The whole grab hangs from an eye on top of its rotator. Your part is the upright plate of that eye, between the round base and the boss that turns on the swing pin.

Datum: the pin's centre. The base's top face is 215 mm below it. The boss is 110 mm in diameter, 118 mm long, and centred on your plate, which stands square to the pin. Gussets will be fitted against both faces later. On the base, the feet of a hose guard begin 54 mm to each side of the centre, and the weld at your plate's foot must stay clear of them.

Pull is 72 kN with snatching. Everything it joins is S355. Outdoor use; 200 a year.

A 72 kN pull through a plate that must be narrow at the foot and wide at the boss gives a keyhole outline. I flame-cut it from 40 mm S355, with the hole undersize, and bore the hole to 110.3 mm, because a flame cut through such thick plate cannot hold the boss's 0.3 mm of play. Then I weld it to both neighbours.

The foot is 80 mm wide. That leaves 14 mm on each side for the weld before the guard's feet begin, and the stress there is 72,000 / (80 × 40) = 23 MPa. Round the boss the radius is 78 mm. Beside the 110.3 mm hole, 2 × 22.9 mm of metal remains, and the stress is 39 MPa, the highest in the plate. Straight flanks touch the round head tangentially, so there is no notch between them.

The 118 mm boss stands 39 mm out on each face, which gives full access for a weld all round.

CAD program (build123d, mm):

```python
"""Eye lug. The origin is on the pin's axis, in one face of the plate, 20 mm from the pin's centre; Y is up and Z runs along the pin, through the plate."""

from math import acos, atan2, cos, degrees, dist, radians, sin
from build123d import *

def polar(r, angle, centre=(0, 0)):
    return centre[0] + r * cos(radians(angle)), centre[1] + r * sin(radians(angle))


PZ = (0, 0, 1)
WELD_GAP = 0.3
FLANGE_Z = 810
LOWER_SWING_Z = 1150
HEAD_FACE = 105
EYE_BASE_T, EYE_LUG_T, EYE_LUG_FOOT, EYE_LUG_R, EYE_BOSS = 20, 40, 40, 78, (110, 118)
EYE_RISE = LOWER_SWING_Z - FLANGE_Z - HEAD_FACE - EYE_BASE_T


def chain(spots):
    """The face inside a closed run of arcs (start, middle, end) and points, joined by straight lines."""
    edges = []
    for here, after in zip(spots, spots[1:] + spots[:1]):
        if len(here) == 3:
            edges.append(Edge.make_three_point_arc(*here))
        if dist(here[-1], after[0]) > 1e-6:
            edges.append(Edge.make_line(here[-1], after[0]))
    face = Face(Wire(edges))
    return face if face.normal_at().Z > 0 else -face


def tangent(a, b):
    """The outward direction of the line that touches two circles (x, y, r), the metal on its left."""
    return degrees(atan2(b[1] - a[1], b[0] - a[0]) - acos((a[2] - b[2]) / dist(a[:2], b[:2])))


def belt(circles, grow=0):
    """An outline of arcs (x, y, r) and their tangents, anticlockwise; a negative radius is hollow, 0 a sharp corner."""
    circles, spots = [(x, y, r + grow) for x, y, r in circles], []
    for k, (x, y, r) in enumerate(circles):
        start, end = tangent(circles[k - 1], circles[k]), tangent(circles[k], circles[(k + 1) % len(circles)])
        sweep = (end - start) % 360 if r > 0 else -((start - end) % 360)
        spots.append(tuple(polar(r, start + part * sweep, (x, y)) for part in (0, 0.5, 1)) if r else ((x, y),))
    return chain(spots)


def steps(*lengths, chamfer=1, inside=False):
    """A turned contour (d, z) from lengths (d, from, to); its ends and its shoulders' edges are chamfered."""
    way, rows = -1 if inside else 1, []
    for k, (d, start, end) in enumerate(lengths):
        before = way * (d - lengths[k - 1][0]) > 2 * chamfer if k else True
        after = way * (d - lengths[k + 1][0]) > 2 * chamfer if k + 1 < len(lengths) else True
        rows += [(d - 2 * way * chamfer, start), (d, start + chamfer)] if before and chamfer else [(d, start)]
        rows += [(d, end - chamfer), (d - 2 * way * chamfer, end)] if after and chamfer else [(d, end)]
    return rows


def turned(outside, inside=None):
    """The half section between two turned contours, ready to revolve about Z."""
    inside = inside or [(0, outside[0][1]), (0, outside[-1][1])]
    return Plane.XZ * chain([((d / 2, z),) for d, z in [*outside, *inside[::-1]]])


def bore(centres, d, start, end, chamfer=0):
    """A round hole along Z at each centre, with a lead-in at both mouths if a chamfer is given."""
    for x, y in centres:
        revolve(Pos(x, y) * turned(steps((d, start, end), chamfer=chamfer, inside=True)), Axis((x, y, 0), PZ), mode=Mode.SUBTRACT)


with BuildPart() as lug:
    extrude(belt([(-EYE_LUG_FOOT, -EYE_RISE, 0), (EYE_LUG_FOOT, -EYE_RISE, 0), (0, 0, EYE_LUG_R)]), EYE_LUG_T)
    bore([(0, 0)], EYE_BOSS[0] + WELD_GAP, 0, EYE_LUG_T)

result = lug.part
```
